The top half of a dust-tight hull for a small two-wheeled sand rover. Measures start at the middle of the axle: x along it, y rearward, z up.

- Closes at z = 0 on a 2.2 mm wide foam strip in the lower half.
- M3 screws come from below at (±30.5, -38) and (±42.5, 35), where the frame's top is at z = 15, and at (±60, ±24) at z = 0.
- Fits round a 58 × 26 mm face plate at y = -57, a 70 × 30 mm rear panel and, on each side, a 26 mm bearing nose. Panel and noses carry foam rings 2.2 mm high, centred at y = 56 and x = ±101.8. A 56 × 24 mm block right behind the plate carries one too, at y = -56.
- Each wheel has a turning bell of 60 mm bore from x = 91 outward. The hull must form a sand trap with it.
- Clears boards 66 × 67 mm, centred at y = 2, up to z = 27.5.
- Holds a 35 × 7 mm, 2.4 GHz antenna inside.
- Carries only itself. Two a year.

The antenna has to work through the hull, which rules out metal and carbon. Sintered PA12 lets radio through and needs no mould for two pieces a year. It also builds posts and undercut grooves without supports.

The wall is 2 mm. A flange 3 mm high gives the foam strip a flat face. On each side a collar of 58 mm outside diameter runs to x = 104. It overlaps the bell by 13 mm with 1 mm of air, so sand has a long, narrow way in.

The grooves round panel and noses are 2.3 mm wide and leave 1.5 mm for the 2.2 mm rings, a squeeze of about a third. Elsewhere these openings clear their neighbours by 0.5 mm. So does the nose opening round the face plate, and right behind the plate it squeezes the block's ring to 1.5 mm as well.

Eight posts, 9 mm thick, reach down to the screws. Their 4 mm holes are 7 mm deep and take threaded inserts 5 mm long, since nylon threads would wear with repeated opening. A tilted flat of 36 × 8 mm under the rear of the roof takes the antenna.

CAD program (CadQuery, mm):

```python
"""Upper shell."""

import math
import cadquery as cq

CARRIER_NOSE_D = 26
HULL_CORNERS = [(-58, -18, 5), (-58, 17, 5), (-39, 32, 3), (45, 38, 12), (60, 22, 8),
                (60, -31, 8), (55, -41, 5), (-27, -41, 10)]
HULL_CROWN = 2.5  # degrees by which each side bows
HULL_ROWS = [(30, 0, 0, 0, 0), (32.5, 0.09, 0.008, 0.7, 0.3), (35, 0.22, 0.03, 1.3, 1.2), (38, 0.42, 0.11, 1.5, 1.3), (42, 0.65, 0.3, 1.2, 0.9),
             (46, 0.82, 0.49, 0.7, 0.5), (51, 0.93, 0.69, 0.3, 0.2), (57, 0.985, 0.87, 0.1, 0), (63, 1, 0.97, 0, 0), (68, 1, 1, 0, 0)]
SHOULDER_R, SHOULDER_END_X = 31, 90
COLLAR_R, COLLAR_L = 29, 14  # reaches under the hub housing as a labyrinth
WALL = 2
COLLAR_END_X = SHOULDER_END_X + COLLAR_L
SHELL_PLAY = 0.5
POST_D = 9
SHELL_POSTS = [(s * x, y) for x, y in ((30.5, -38), (42.5, 35)) for s in (-1, 1)]
SHOULDER_POSTS = [(s * 60, y) for y in (-24, 24) for s in (-1, 1)]
INSERT_D, INSERT_L = 4, 5
GASKET_T = 2
GASKET_W = 2.2
GASKET_RING_GAP = 1.5
GROOVE_W = 2.3
SEAM_FLANGE_H, SEAM_LAND = 3, 1
SEAM_END_X, SEAM_COLLAR_Y, SEAM_SHOULDER_Y = (size - GASKET_W for size in (COLLAR_END_X, COLLAR_R, SHOULDER_R))
SEAM_LINE = [(20, -58), (27.6, -58), (31.6, -52.8, 12), (37, -42.4, 30), (45, -31.8, 20), (57.5, -SEAM_SHOULDER_Y, 25), (76, -SEAM_SHOULDER_Y, 20),
             (86, -SEAM_COLLAR_Y, 20), (SEAM_END_X, -SEAM_COLLAR_Y, 3), (SEAM_END_X, SEAM_COLLAR_Y, 3), (86, SEAM_COLLAR_Y, 20), (76, SEAM_SHOULDER_Y, 20),
             (60, SEAM_SHOULDER_Y, 22), (46, 41.6, 60), (33.5, 58.8), (20, 58.8)]
FRAME_H = 30
FRAME_BACK = 61
PANEL_T = 6
PANEL_HALF = 35
FRAME_TOP = FRAME_H / 2
PANEL_Y = FRAME_BACK - PANEL_T
PLATE_Y, PLATE_W, PLATE_H, PLATE_T, PLATE_CORNER = -57, 58, 26, 6.5, 1.5
ANTENNA_AT, ANTENNA_TILT, ANTENNA_SIZE = (0, 46.5, 32), 30, (35, 7, 0.2)


def outline(corners):
    """A face through corners (u, v) or (u, v, radius)."""
    face = cq.Face.makeFromWires(cq.Wire.makePolygon([cq.Vector(*c[:2]) for c in corners], close=True))
    for u, v, *radius in corners:
        if radius:
            corner = min(face.Vertices(), key=lambda vertex: (vertex.Center() - cq.Vector(u, v)).Length)
            face = face.fillet2D(radius[0], [corner])
    return face


def hull_section(front, rear, inset, step):
    """The side view, drawn toward the shoulder's circle by so much at the front and at the rear, with the roof lower by the step."""
    sides = zip(HULL_CORNERS, HULL_CORNERS[1:] + HULL_CORNERS[:1])
    normals = [math.degrees(math.atan2(b[0] - a[0], a[1] - b[1])) for a, b in sides]
    way = lambda angle: cq.Vector(math.cos(math.radians(angle)), math.sin(math.radians(angle)))
    spots = []
    for k, (y, z, radius) in enumerate(HULL_CORNERS):
        first, turn, blend = normals[k - 1], (normals[k - 1] - normals[k]) % 360, front if y < 0 else rear
        centre = cq.Vector(y, z) - way(first - turn / 2) * (radius / math.cos(math.radians(turn / 2)))
        for angle in (first - HULL_CROWN, first - turn + HULL_CROWN):
            reach = radius + (SHOULDER_R - radius) * blend - inset
            spots.append((centre * (1 - blend) - cq.Vector(0, step if z > SHOULDER_R else 0) + way(angle) * reach, angle))
    arcs = []
    for (p, a), (q, b) in zip(spots, spots[1:] + spots[:1]):
        bow = cq.Vector(0, 0, 1).cross(q - p) * (math.tan(math.radians((a - b) % 360 / 4)) / 2)
        arcs.append(cq.Edge.makeThreePointArc(p, (p + q) * 0.5 + bow, q))
    return cq.Wire.assembleEdges(arcs)


def skin(depth):
    """The right half of the body, or of what lies that deep under its surface."""
    sections = [hull_section(front, rear, bevel + depth, step).moved(cq.Location(cq.Plane.named("YZ", (x - 0.6 * depth, 0, 0))))
                for x, front, rear, bevel, step in HULL_ROWS]
    start_x, end_x = (HULL_ROWS[k][0] - 0.6 * depth for k in (0, -1))
    middle = cq.Solid.extrudeLinear(sections[0], [], cq.Vector(-start_x, 0, 0))
    shoulder = cq.Solid.extrudeLinear(sections[-1], [], cq.Vector(SHOULDER_END_X - depth - end_x, 0, 0))
    collar = cq.Workplane("YZ", origin=(SHOULDER_END_X - depth, 0, 0)).circle(COLLAR_R - depth).extrude(COLLAR_L)
    return cq.Workplane(obj=middle).union(cq.Solid.makeLoft(sections)).union(shoulder).union(collar)


def shell_posts():
    """Posts on the right of the upper shell: where each ends, facing its partner."""
    spots = [(x, y, FRAME_TOP) for x, y in SHELL_POSTS] + [(x, y, 0) for x, y in SHOULDER_POSTS]
    return [spot for spot in spots if spot[0] > 0]


NOSE_W, NOSE_H = PLATE_W + 2 * SHELL_PLAY, PLATE_H + 2 * SHELL_PLAY
PANEL_GASKET_Y, GROOVE_RIM = PANEL_Y + GASKET_T / 2, SEAM_LAND + 0.2
PANEL_SEAT_H = FRAME_H + 2 * (GASKET_RING_GAP + WALL)


def seam(grow):
    """What lies inside the seam's line, grown by so much."""
    return outline(SEAM_LINE).outerWire().offset2D(grow, "intersection")[0]


def half_shell():
    """The right half of a shell with its posts and flange, and a seat for the seal round the sensor plate, the rear panel and the drive."""
    inside = cq.Solid.extrudeLinear(seam(-GROOVE_W / 2 - SEAM_LAND), [], cq.Vector(0, 0, 2 * SEAM_FLANGE_H))
    posts = cq.Workplane().pushPoints(shell_posts()).cylinder(2 * SHOULDER_R, POST_D / 2, centered=(True, True, False))
    nose_seat = (
        cq.Workplane(origin=(0, PLATE_Y + GASKET_T - PLATE_T, 0))
        .box(NOSE_W + 2 * WALL, PLATE_T, NOSE_H + 2 * WALL, centered=(True, False, True))
    )
    # the seat of the panel's seal runs on into the bowed rear wall
    panel_seat = (
        cq.Workplane(origin=(0, PANEL_GASKET_Y, 0))
        .box(2 * PANEL_HALF, PANEL_T, PANEL_SEAT_H, centered=(True, False, True))
    )
    drive_seat = (
        cq.Workplane("YZ", origin=(SEAM_END_X, 0, 0))
        .cylinder(GROOVE_W + 2 * GROOVE_RIM, CARRIER_NOSE_D / 2 + GASKET_RING_GAP + WALL)
    )
    ribs = (
        cq.Workplane(origin=(NOSE_W / 2, 0, 0))
        .box(COLLAR_END_X, 5 * SHOULDER_R, 2 * SEAM_FLANGE_H, centered=(False, True, True))
        .cut(inside.translate(cq.Vector(0, 0, -SEAM_FLANGE_H)))
        .union(posts)
        .union(nose_seat)
        .union(panel_seat)
        .union(drive_seat)
        .intersect(skin(WALL / 2))
    )
    panel_rim = (
        cq.Workplane(origin=(0, PANEL_GASKET_Y, 0))
        .box(PANEL_HALF + GASKET_RING_GAP + WALL, GROOVE_W + 2 * GROOVE_RIM, PANEL_SEAT_H, centered=(False, True, True))
        .edges("|Y and >X").fillet(WALL)
    )
    upper = cq.Workplane().box(4 * COLLAR_END_X, 5 * SHOULDER_R, 5 * SHOULDER_R, centered=(True, True, False))
    nose = cq.Workplane(origin=(0, PLATE_Y, 0)).box(NOSE_W, 2 * PLATE_T, NOSE_H).edges("|Y").chamfer(PLATE_CORNER)
    shell = skin(0).cut(skin(WALL)).union(ribs).union(panel_rim).intersect(upper).cut(nose)
    for gap, length in ((SHELL_PLAY, 2 * PANEL_T), (GASKET_RING_GAP, GROOVE_W)):
        panel = cq.Workplane(origin=(0, PANEL_GASKET_Y, 0)).box(2 * (PANEL_HALF + gap), length, FRAME_H + 2 * gap)
        drive = cq.Workplane("YZ", origin=(SEAM_END_X, 0, 0)).cylinder(length, CARRIER_NOSE_D / 2 + gap)
        shell = shell.cut(panel).cut(drive)
    return shell


half = half_shell()
seat = (  # a flat for the antenna
    cq.Workplane()
    .box(ANTENNA_SIZE[0] + 2 * SHELL_PLAY, ANTENNA_SIZE[1] + 2 * SHELL_PLAY, WALL, centered=(True, True, False))
    .rotate((0, 0, 0), (1, 0, 0), -ANTENNA_TILT)
    .translate(ANTENNA_AT)
    .intersect(skin(WALL / 2))
)
inserts = cq.Workplane().pushPoints(shell_posts()).cylinder(INSERT_L + 2, INSERT_D / 2, centered=(True, True, False))
shell = half.union(seat).cut(inserts).mirror("YZ", union=True)

result = shell
```
